The top half of a small aircraft's left outer wing is glued to a finished lower half on the plane z = 0. Take x toward the left tip, y aft and z up from the nose. It runs from x = 188, where the body's skin is about 15 mm high, to x = 500, with the leading edge swept 21° and a 39 mm tip radius. The lower half has a lip 3 mm high and 0.7 mm thick, set in 0.9 mm from the outline, and upright 2.4 × 3 mm pegs at (255, 170) and (461, 192). Its hinge lugs on y = 215 are 12 mm across from x = 188 to 198 and 10 mm from 460.7 to 465.5. They carry the elevon's drive shaft and its tip pin. The pin goes in from outside through a 5.8 mm way on the same axis, which must stay open through the tip; the lower half's 7.2 mm tube round it stands up into the top half from x = 465.5 to 0.9 mm inside the outline. Two carbon tubes lie half in each wing half: 6 mm, swept 15° from y = 75 at the centre line, and 4 mm at y = 195; they end at x = 405 and x = 400. An elevon of 15 mm nose radius, 11 mm from x = 290 on, fills x = 200 to 460 behind the hinge. Lift is 10 N at x = 325. Weight matters; 60 are needed yearly.

Lift acts on this skin and has to reach the tubes. Ribs at x = 255, 325 and 395 and a web over the swept tube take it there, and their saddles close over the tubes with 0.2 mm on the diameter for glue. Sintered PA12 makes skin, ribs and saddles in one piece: skin and ribs at 0.7 mm, the saddles as blocks 3 mm long and 9 mm wide.

The height falls from the body's 15 mm to about 8 mm outboard, and the leading edge is rounded to 5 mm. The ribs stop 2 mm inside the outline, which leaves 0.4 mm behind the lower half's lip, so the halves close fully. Peg holes are 3 mm wide and 3.5 mm deep: the pegs only place the part while the glue sets, and must not hold it off. The hollows for the hinge lugs have 0.3 mm all round for the same reason. The elevon's cove is 0.8 mm thick, with a 0.7 mm gap to the nose.

The part in CadQuery (millimetres):

```python
"""Left upper wing."""

import math
import cadquery as cq

HALF_SPAN = 500
SWEEP = 21
NOSE_R = 25
TIP_R = 39
CHORD = 252
DECK_NOSE = 3.5
DECK_RISE = 7.5
SKIN_EDGE_R = 5
SKIN_ROWS = [(0, 42), (30, 39.5), (56, 34.5), (87, 29), (140, 20.5), (200, 13.5), (250, 10), (310, 8), (380, 7.5), (450, 8.5), (505, 8.5)]  # x, height
TAIL_HUMP = [(0, 287), (15, 284.5), (30, 279.5), (45, 273.5), (57, 268.5), (70, 267), (86, 268.5)]  # x, y
TAIL_SWEEP = [TAIL_HUMP[-1], (115, 262.5), (170, 257), (250, 254), (350, 253.5), (448, 255)]
TAIL_TIP = [TAIL_SWEEP[-1], (464, CHORD), (505, CHORD)]
BELLY_HALF = 188
TUBE_END = 289
WALL = 0.7  # the thinnest that sintered nylon bears, since each gram aft costs trim weight
STOUT_WALL = 0.8  # the elevon's cove
LEDGE = 2.5  # rims and seats
GLUE = 0.2  # on the diameter of bonded seats
SLIP = 0.6  # on the diameter of printed pegs and spigots
WING_RIBS = (255, 325, 395)
WING_PEGS = [(WING_RIBS[0], 170), (461, 192)]
PEG_D, PEG_BOSS_D = 2.4, 5.2  # they only place the halves while the glue sets
PEG_H = 3
SPAR_D = 6
SPAR_LENGTH = 410
SPAR_Y = 75  # where the two main spars' axes meet
SPAR_SWEEP = 15
REAR_SPAR_D = 4
REAR_SPAR_LENGTH = 800
REAR_SPAR_Y = 195
JOINER_LEG = 40
JOINER_R = 32
SADDLE = (3, 9)
HINGE_Y = 215
ELEVON_ROOT, ELEVON_TIP = 200, 460
ELEVON_NOSE = [(ELEVON_ROOT, 15), (290, 11), (ELEVON_TIP, 11)]  # x, radius about the hinge
ELEVON_GAP = 0.7
ROOT_GAP = 2  # the tip pin alone places the elevon; here it floats by more than the two prints' lengths stray
TIP_SHOULDER = (3, 6)  # the tip pin is a shoulder screw
TIP_BUSH = (TIP_SHOULDER[0], 4.5, 5, 7.5)
END_PLAY = 0.5  # on each side of the tip bush
LUG_D, TIP_LUG_D = 12, 10
GUIDE_D = 5.8  # the way of the reamer, the tip pin and its key through the wing's tip
TAN, COS, SIN = (f(math.radians(SWEEP)) for f in (math.tan, math.cos, math.sin))
APEX_Y = NOSE_R - NOSE_R / COS
TIP_X = HALF_SPAN - TIP_R
TIP_Y = APEX_Y + TIP_X * TAN + TIP_R / COS
DECK = cq.Plane(
    origin=(0, 0, DECK_NOSE),
    xDir=(1, 0, 0),
    normal=(0, -math.sin(math.radians(DECK_RISE)), math.cos(math.radians(DECK_RISE))),
)
SPAR_SLOPE = math.tan(math.radians(SPAR_SWEEP))
TIP_LUG_END = ELEVON_TIP + END_PLAY + TIP_BUSH[2]
TALL = 60  # reaches past the thickest section


def spar_y(x):
    return SPAR_Y + abs(x) * SPAR_SLOPE


def both_sides(rows):
    return [(-row[0], *row[1:]) for row in rows[:0:-1]] + list(rows)


def thinned(rows, wall):
    """The rows of a profile, less a wall that is measured square to it."""
    near = [(rows[max(k - 1, 0)], rows[min(k + 1, len(rows) - 1)]) for k in range(len(rows))]
    return [(x, z - wall * math.hypot(1, (b[1] - a[1]) / (b[0] - a[0]))) for (x, z), (a, b) in zip(rows, near)]


def box(x0, x1, y0, y1, z0, z1):
    return cq.Workplane(origin=(x0, y0, z0)).box(x1 - x0, y1 - y0, z1 - z0, centered=False)


def planform(inset):
    """Nose, leading edges and round tips, drawn at z = -TALL; the trailing edges are cut from it."""
    tip, nose = TIP_R - inset, NOSE_R - inset
    nose_x, nose_y = nose * SIN, NOSE_R - nose * COS
    x, front, back = TIP_X + tip * SIN, TIP_Y - tip * COS, TIP_Y + tip * COS
    return (
        cq.Workplane(origin=(0, 0, -TALL))
        .moveTo(-nose_x, nose_y)
        .threePointArc((0, inset), (nose_x, nose_y))
        .lineTo(x, front)
        .threePointArc((TIP_X + tip, TIP_Y), (x, back))
        .lineTo(0, back + x * TAN)
        .lineTo(-x, back)
        .threePointArc((-TIP_X - tip, TIP_Y), (-x, front))
        .close()
    )


def tail_plan(inset):
    """All that lies ahead of the left wing's trailing edge."""
    rows = thinned(TAIL_HUMP + TAIL_SWEEP[1:] + TAIL_TIP[1:], inset)
    sweep, tip = rows[len(TAIL_HUMP) - 1:1 - len(TAIL_TIP)], rows[-len(TAIL_TIP):]
    return (
        cq.Workplane(origin=(0, 0, -TALL))
        .spline(sweep)
        .polyline([*tip[1:], (tip[-1][0], -10), (sweep[0][0], -10)], includeCurrent=True)
        .close()
    )


def upper_body(inset=0):
    """The left wing's upper half as a full body, inset from the skin and from the root."""
    rows = thinned(both_sides(SKIN_ROWS), inset)
    outline = planform(inset).val()

    def on_rim(edge):
        """Does it run round the planform above the parting?"""
        middle = edge.positionAt(0.5)
        above = min(edge.startPoint().z, edge.endPoint().z) > 1
        return above and outline.distance(cq.Vertex.makeVertex(middle.x, middle.y, -TALL)) < 0.01

    below_deck = (
        cq.Workplane(DECK)
        .workplane(offset=-inset)
        .rect(3 * HALF_SPAN, 3 * HALF_SPAN)
        .extrude(-2 * TALL)
    )
    body = (
        cq.Workplane("XZ", origin=(0, -10, 0))
        .spline(rows)
        .lineTo(rows[-1][0], -10)
        .lineTo(rows[0][0], -10)
        .close()
        .extrude(-(TUBE_END + 40))
        .intersect(below_deck)
        .intersect(planform(inset).extrude(2 * TALL))
    )
    body = (
        body.edges()
        .filter(on_rim)
        .fillet(SKIN_EDGE_R - inset)
        .intersect(tail_plan(inset).extrude(2 * TALL))
        .intersect(box(BELLY_HALF + inset, HALF_SPAN + 10, -10, TUBE_END, -inset, TALL))
    )
    if inset:  # the floor of the overhang
        body = body.cut(box(BELLY_HALF, HALF_SPAN, CHORD - LEDGE, TUBE_END, -TALL, inset))
    return body


def elevon_space(grow):
    """What the left elevon takes from the wing: its round nose and all behind the hinge."""
    ends = [ELEVON_ROOT - grow - (ROOT_GAP - ELEVON_GAP), ELEVON_NOSE[1][0], ELEVON_TIP + grow]
    nose = [(x, r + grow) for x, (_, r) in zip(ends, ELEVON_NOSE)]
    return (
        cq.Workplane("XZ", origin=(0, HINGE_Y, 0))
        .polyline([(ends[0], 0), (ends[-1], 0), *nose[::-1]])
        .close()
        .revolve(180, (0, 0), (1, 0))
        .union(box(ends[0], ends[-1], HINGE_Y, TUBE_END, -TALL, TALL))
    )


def spar_seats(play):
    way = cq.Vector(1, SPAR_SLOPE, 0).normalized()
    start = cq.Vector(0, SPAR_Y, 0) + way * (JOINER_LEG + JOINER_R)
    main = (
        cq.Workplane(cq.Plane(origin=start, xDir=(0, 0, 1), normal=way))
        .circle((SPAR_D + play) / 2)
        .extrude(SPAR_LENGTH - JOINER_LEG)
    )
    rear = (
        cq.Workplane("YZ", origin=(0, REAR_SPAR_Y, 0))
        .circle((REAR_SPAR_D + play) / 2)
        .extrude(REAR_SPAR_LENGTH / 2 + 1)
    )
    return main.union(rear)


def wing_frame():
    """Ribs, shear web, spar saddles and peg bosses of the left wing, in plan."""
    web_start, web_end = BELLY_HALF, WING_RIBS[-1]
    web_x = (web_start + web_end) / 2
    saddles = [(x, y) for x in (BELLY_HALF + SADDLE[0] / 2, *WING_RIBS) for y in (spar_y(x), REAR_SPAR_Y)]
    return (
        cq.Sketch()
        .push([(x, HINGE_Y / 2) for x in (*WING_RIBS, ELEVON_TIP + ELEVON_GAP + WALL / 2)])
        .rect(WALL, HINGE_Y)
        .push([(web_x, spar_y(web_x))])
        .rect((web_end - web_start) * math.hypot(1, SPAR_SLOPE), WALL, angle=SPAR_SWEEP)
        .push(saddles)
        .rect(*SADDLE)
        .push(WING_PEGS)
        .circle(PEG_BOSS_D / 2)
        .clean()
    )


def pilot(d, depth):
    """A bore up from z = 0 with a lead-in, to subtract."""
    return (
        cq.Workplane("XZ")
        .polyline([(0, 0), (d / 2 + 0.3, 0), (d / 2, 0.3), (d / 2, depth), (0, depth)])
        .close()
        .revolve(360, (0, 0), (0, 1))
    )


def hinge_lugs(grow):
    """They stand up from the lower wing: a long one for the shaft's two bushes, and one for the tip bush."""
    lugs = cq.Workplane()
    for start, end, d in ((BELLY_HALF, ELEVON_ROOT - ROOT_GAP, LUG_D), (ELEVON_TIP + ELEVON_GAP, TIP_LUG_END, TIP_LUG_D)):
        lugs.add(
            cq.Workplane("YZ", origin=(start - grow / 2, HINGE_Y, 0))
            .circle((d + grow) / 2)
            .extrude(end - start + grow)
        )
    return lugs


def tip_guide(d):
    return cq.Workplane("YZ", origin=(TIP_LUG_END, HINGE_Y, 0)).circle(d / 2).extrude(TIP_R)


def make_left_upper_wing():
    frame = (
        cq.Workplane(origin=(0, 0, -TALL))
        .placeSketch(wing_frame())
        .extrude(2 * TALL)
        .intersect(planform(2 * WALL + 3 * GLUE).extrude(2 * TALL))  # clear of the glue lip
    )
    room = upper_body(WALL).cut(elevon_space(ELEVON_GAP + STOUT_WALL)).cut(frame)
    wing = upper_body().cut(elevon_space(ELEVON_GAP)).cut(room)
    for x, y in WING_PEGS:
        wing = wing.cut(pilot(PEG_D + SLIP, PEG_H + 0.5).translate((x, y, 0)))
    return wing.cut(spar_seats(GLUE)).cut(hinge_lugs(SLIP)).cut(tip_guide(GUIDE_D))


result = make_left_upper_wing()
```
